- Locks G1/4 fittings into thin walls, from behind.
- Three sit inside the domed lid of a liquid bottle. The lid's inner face is a hollow sphere of 151.5 radius, and the nut bears 4 mm below the fitting's shoulder. The shank is 12 long.
- One sits under a flat 2 mm steel sheet, on a shank 9 long.
- In the lid, each must pull the fitting's shoulder down on an O-ring 13 x 1.5. Under the sheet it only clamps.
- Room in the lid: 12 mm from the nut's axis to the nearest wall.
- Load: 50 N along the axis when a hose is pulled off its barb.
- Tightened with a common socket or spanner.
- Lab waste liquid, ethanol, and steam at 121 °C for 20 minutes.
- 12,000 a year.

Steam and waste liquid point to PP, and 12,000 a year pays for an injection mould with an unscrewing core.

The hexagon is 18 mm across flats. Its corners, rounded by 1 mm, reach 10.2 mm from the axis and clear the lid's wall. The height is 5 mm, or 3.7 turns of thread. It fits both shanks: 4 + 5 of 12 mm in the lid, 2 + 5 of 9 mm under the sheet. At 50 N the thread is hardly loaded: 50/(π × 11.4 × 2.5) = 0.6 MPa, if half the height carries in shear.

The bearing side needs care. On a hollow sphere a plain hexagon would touch only at its six corners and dig in. So the nut has a round face, 17 mm across and 0.6 mm high, whose edge touches the dome all round. On the flat sheet the same face lies flat, so one nut serves all four places.

The model, in OpenSCAD:

```openscad
// Counter nut.

$fn = 96;

DRAFT = 1;                  // degrees, on moulded walls
G14 = [13.16, 1.337];
G14_R = G14[0] / 2;
HEX = 18;
NUT_H = 5;
NUT_FACE = [17, 0.6];
CORNER_R = 1;
eps = 0.01;


module hexagon(z0, z1) {
    h = z1 - z0;
    hull()
        for (a = [0:60:300])
            rotate([0, 0, a])
                translate([(HEX / 2 - CORNER_R) / cos(30), 0, z0])
                    cylinder(h = h, r1 = CORNER_R, r2 = CORNER_R - h * tan(DRAFT));
}


// its round face bears all round in the cap's dome
difference() {
    union() {
        cylinder(h = NUT_FACE[1] + eps, d = NUT_FACE[0]);
        hexagon(NUT_FACE[1], NUT_H);
    }
    translate([0, 0, -eps])
        cylinder(h = NUT_H + 2 * eps, r = G14_R);
}
```
